- The upright at one edge of a drone's cargo box. It joins the side panel to the door front and carries the door's hinges.
- Datum: the box's vertical edge, at mid-height. The box is 375 mm high.
- Corner caps cover 35 mm at the top and bottom.
- The side panel has 4.2 mm holes, 19 mm from the edge, at heights 0, ±70 and ±140.
- On the front, two butt hinges are centred at +87.5 and -112.5. Their leaves have 3.3 mm holes 16.7 mm from the edge, 12 mm above and below each centre.
- The shut door starts 31.5 mm from the edge and needs something to lap over. Keep the doorway clear beyond 40 mm.
- The door weighs about 0.3 kg. In a hard landing, cargo pulls up to 190 N along the post.
- Rain and sun. 100 a year.

Two faces meet here at a right angle, so the post is a length of angle, sawn from 6063-T6, drilled in a jig and painted.

Both legs are 35 mm wide. On the front, this carries the hinge leaves and reaches 3.5 mm behind the door's edge, which shields the gap from rain. A wider leg would narrow the doorway. The wall is 1 mm: the section is 69 mm², so 190 N makes about 3 MPa, and the panel riveted to it keeps it straight.

The length is 304.6 mm, which leaves 0.2 mm to each corner cap. Five 4.1 mm holes in the side leg match the panel at a 70 mm pitch. Four 3.3 mm holes in the front leg take the hinges. The hinge centres aren't symmetrical about mid-height, so the post has a top and a bottom, and the jig must mark them.

CAD program (CadQuery, mm):

```python
"""Hinge post. The origin is the box's edge at mid-height; x runs down, y back along the side leg, z across the front leg."""

import cadquery as cq

BOX_L, BOX_W, BOX_H, BOX_Z = 430, 320, 375, 30
BOX_MID = BOX_Z + BOX_H / 2
EDGE_W = 35
EDGE_T = 1
EDGE_GAP = 0.2
RIVET_IN, RIVET_HOLE, SMALL_RIVET_HOLE = 19, 4.1, 3.3
HANGER_X = 62
LONG_RIVETS, SHORT_RIVETS, TALL_RIVETS = (-160, -HANGER_X, HANGER_X, 160), (-85, 85), (-140, -70, 0, 70, 140)
DOOR_HINGE_Y = -132
FITTING_Z = (105, 305)
LEAF_HOLE_X = 11.3
LEAF_HOLE_Y = 12
LATCH_Y = 142
CLINCH = (8.7, 2, 6.4, 0.9)


def riveted(places):
    return [(x, RIVET_IN, RIVET_HOLE) for x in places]


EDGINGS = {
    "long": (BOX_L, riveted(LONG_RIVETS), riveted(LONG_RIVETS)),
    "short": (BOX_W, riveted(SHORT_RIVETS), riveted(SHORT_RIVETS)),
    "tall": (BOX_H, riveted(TALL_RIVETS), riveted(TALL_RIVETS)),
    "sill": (BOX_W, riveted(SHORT_RIVETS), []),
    "hinge": (BOX_H, riveted(TALL_RIVETS), [(BOX_MID - z + j * LEAF_HOLE_Y, BOX_W / 2 + DOOR_HINGE_Y - LEAF_HOLE_X, SMALL_RIVET_HOLE) for z in FITTING_Z for j in (-1, 1)]),
    "latch": (BOX_H, riveted(TALL_RIVETS), [(z - BOX_MID, BOX_W / 2 - LATCH_Y, CLINCH[2]) for z in FITTING_Z]),
}


def edging_length(kind):
    return EDGINGS[kind][0] - 2 * (EDGE_W + EDGE_GAP)


kind = "hinge"

_, flat, upright = EDGINGS[kind]
angle = (
    cq.Workplane("YZ")
    .polyline([(0, 0), (EDGE_W, 0), (EDGE_W, EDGE_T), (EDGE_T, EDGE_T), (EDGE_T, EDGE_W), (0, EDGE_W)])
    .close()
    .extrude(edging_length(kind) / 2, both=True)
)
for plane, depth, holes in (("XY", EDGE_T, flat), ("XZ", -EDGE_T, upright)):
    for x, out, d in holes:
        angle = angle.cut(cq.Workplane(plane).center(x, out).circle(d / 2).extrude(depth))

result = angle
```
